The front lifting handle of a 30 kg instrument is split in the middle, because a cable conduit leaves there. Design the support for the inner end of each half.

Datum: the panel's outer face, on the conduit's centre line. The panel is 3 mm aluminium and can be reached from inside. Each handle half is a tube of 30 mm outside diameter, lying parallel to the panel with its axis 45 mm out. Its other end is held at x 162. The conduit's fitting is a hexagon with flats at x ±20.5, centred 6 mm above the tube's axis, and it must stay clear.

A person may lift right beside the support, so it can see 150 N upward at the tube's axis. Bare hands touch it. Eighty a year.

Space beside the conduit is the tight limit, so the post is narrow: 19 mm wide, starting at x 22, which leaves 1.5 mm to the fitting. It is milled from 6061-T6 bar, tumbled and powder coated; 80 a year would not pay for a casting tool.

The tube enters a blind socket, 30.3 mm in diameter and 12 mm deep, which leaves a 7 mm end wall. Socket and thread are plugged while the post is coated: at 0.08 mm a side, powder in the socket and on the tube would take 0.32 mm, more than the 0.3 mm of play. The post is 35 mm high and 63 mm deep, so at least 2.3 mm of metal surrounds the socket.

One M6 thread in the foot, 16 mm deep, takes a screw from inside the panel. Lifting with 150 N at 45 mm tries to tip the post over its foot's edge, 17.5 mm from the screw: 150 × 45 / 17.5 = 386 N, small for an M6. The tall foot is there for that lever. The two outer edges along the tube are rounded to 3 mm for the hand; those around the end faces are square, and only the tumbling breaks them.

The part in CadQuery (millimetres):

```python
"""Handle post."""

import cadquery as cq

PITCH = {2: 0.4, 2.5: 0.45, 3: 0.5, 4: 0.7, 5: 0.8, 6: 1, 8: 1.25}
STRAP_T = 12
TUBE_D = 30
TUBE_OUT = 33
POST_SOCKET = 12
SOCKET_D = TUBE_D + 0.3
POST_W = 19
POST_H = 35


def tap(part, face, origin, m, depth):
    """Blind threads, drilled three pitches deeper."""
    part = part.faces(face).workplane(origin=origin).hole(m - PITCH[m], depth + 3 * PITCH[m])
    return part.faces(face).workplane(origin=origin).hole(m, depth)


def make_handle_post():
    """From the middle of its foot; the tube leaves toward +x."""
    top = TUBE_OUT + STRAP_T + 18
    part = (
        cq.Workplane("XY")
        .box(POST_W, POST_H, top, centered=(True, True, False))
        .edges("|X and >Z")
        .fillet(3)
        .faces(">X")
        .workplane(origin=(POST_W / 2, 0, TUBE_OUT + STRAP_T))
        .hole(SOCKET_D, POST_SOCKET)
    )
    return tap(part, "<Z", (0, 0, 0), 6, 16)


result = make_handle_post()
```
